Four thrusters a year each need a screen over the outlet, so that no finger reaches the blades (ISO 13857) while water passes freely.

- Seat: the flat front rim of a plastic duct, 68.8 mm inside and 76 mm outside.
- Fixing points: four slots through the duct's wall, 3.5 mm wide and 90° apart, 3 mm behind the rim's face.
- Behind the rim's face: the end of a spinning 4 mm stud at 1.5 mm, and the blades at 6 mm.
- The screen must come off at the poolside with hand tools.
- It lives in chlorinated water and gets pushed by hands and pool walls; it must spring back flat.
- Its edge must not stand out where hands grip the duct.

ISO 13857 allows square openings of 4 mm at 2 mm from the danger, and the blades are 6 mm away. The mesh therefore has 4 mm openings with 0.8 mm webs, which leaves (4 / 4.8)² = 69% of it open.

A flat disc, 0.6 mm thick, is laser-cut from hard stainless 301. The hard sheet springs back flat after a push, and at rest it clears the stud by 1.5 mm. Its webs keep about 0.8 / 4.8 = 1/6 of the full sheet's stiffness, so the middle gives about 0.1 mm per newton, and a push of some 15 N brings it onto the spinning stud. A full mesh would have an opening just there, in which the stud's end could catch and graze a fingertip. This middle opening is therefore left solid: 5.6 mm of plain sheet covers the stud, which at worst rubs on it. Pieces of opening under 4 mm² at the edge stay solid.

The disc is 73 mm across. It rests on 2.1 mm of rim all round, and its edge lies 1.5 mm inside the rim's, away from the hands.

The mesh is turned so that an opening lies 33.9 mm from the middle at each fixing point. A small cable tie passes through it and the duct's slot. Cutting four ties frees the guard.

The part in CadQuery (millimetres):

```python
"""Guard."""

import cadquery as cq

GUARD_D, GUARD_T, MESH_PITCH, MESH_WEB, MESH_D = 73, 0.6, 4.8, 0.8, 70

count = 2 * round(MESH_D / MESH_PITCH / 2) + 1
cells = (
    cq.Workplane("XY")
    .transformed(rotate=(0, 0, 45))
    .rarray(MESH_PITCH, MESH_PITCH, count, count)
    .rect(MESH_PITCH - MESH_WEB, MESH_PITCH - MESH_WEB)
    .extrude(GUARD_T)
    .intersect(cq.Workplane("XY").circle(MESH_D / 2).extrude(GUARD_T))
)

# the middle cell stays solid, over the spinning stud
openings = cells.solids().filter(
    lambda cell: cell.Volume() > 4 * GUARD_T and cell.Center().Length > MESH_PITCH / 2
)

result = cq.Workplane("XY").circle(GUARD_D / 2).extrude(GUARD_T).cut(openings)
```
